A pair of these ears hangs a manipulator's tool from a 20 mm pin at the arm's tip. With the pin's axis as datum, they stand on a level steel plate 68 mm below, with inner faces 60 mm apart; the arm's bushed boss, 59 mm over its bushes, turns between them. At the top of the lift the mounting steel is only 43 mm above the pin.

The pin's head, Ø40, lies on the outside of one ear. It has a 4 mm dowel, parallel to the pin and 15.5 mm below it, that stands 5 mm into the ear and stops the pin from turning. Weight and a sudden slewing stop together load one ear with a vertical pull of 5 kN. The yearly need is 120.

Strength is easy here: 5 kN on the section beside the hole, 36 × 10 mm, is 14 MPa. The neighbours set the shape. The ear is 56 mm wide, so the pin's head rests fully on it and the weld at its foot is long. It rises 28 mm above the pin, which leaves 15 mm to the mounting steel. R 14 takes off the upper corners.

The plate is 10 mm thick. That keeps the pressure in the pin hole to 25 MPa, and the dowel's blind hole, 5.5 mm deep, leaves 4.5 mm behind it.

Ears are laser cut from S355 and welded to their plate. The two pin holes are reamed in line after that, with a 0.5 mm lead-in, since a level pin needs both holes on one axis. Both ears get the dowel's hole, though only one uses it.

CAD program (build123d, mm):

```python
"""Fork ear."""

from build123d import *

DOWN = (Align.CENTER, Align.CENTER, Align.MAX)
CUT = Mode.SUBTRACT
LEAD_IN = 0.5
TIP_PIN_D = 20
DOWEL_D = 4
DOWEL_HOLE = 5.5
DOWEL_OUT = 5.5
EAR_W = 56
EAR_T = 10
EAR_DROP = 68
EAR_TOP = 28
Z = Vector(0, 0, 1)


def rounded(corners):
    """A sketch through (x, y, radius) corners."""
    with BuildSketch() as sketch:
        Polygon(*[c[:2] for c in corners], align=None)
        for x, y, radius in corners:
            if radius:
                fillet(sketch.vertices().sort_by_distance((x, y, 0))[0], radius)
    return sketch.sketch


def pin_hole(d, depth):
    """A reamed hole with its lead-in at the present locations."""
    Cylinder(d / 2, depth, align=DOWN, mode=CUT)
    Cone(d / 2, d / 2 + LEAD_IN, LEAD_IN, align=DOWN, mode=CUT)


def facing(points, out, x=None):
    return Locations(*[Plane(p, x_dir=x, z_dir=out) for p in points])


with BuildPart() as ear:
    extrude(rounded([(-EAR_W / 2, -EAR_DROP, 0), (EAR_W / 2, -EAR_DROP, 0), (EAR_W / 2, EAR_TOP, 14), (-EAR_W / 2, EAR_TOP, 14)]), amount=EAR_T, dir=Z)
    with facing([(0, 0, 0)], -Z):
        pin_hole(TIP_PIN_D, EAR_T)
    with facing([(0, -TIP_PIN_D / 2 - DOWEL_OUT, 0)], -Z):
        Cylinder(DOWEL_D / 2, DOWEL_HOLE, align=DOWN, mode=CUT)

result = ear.part
```
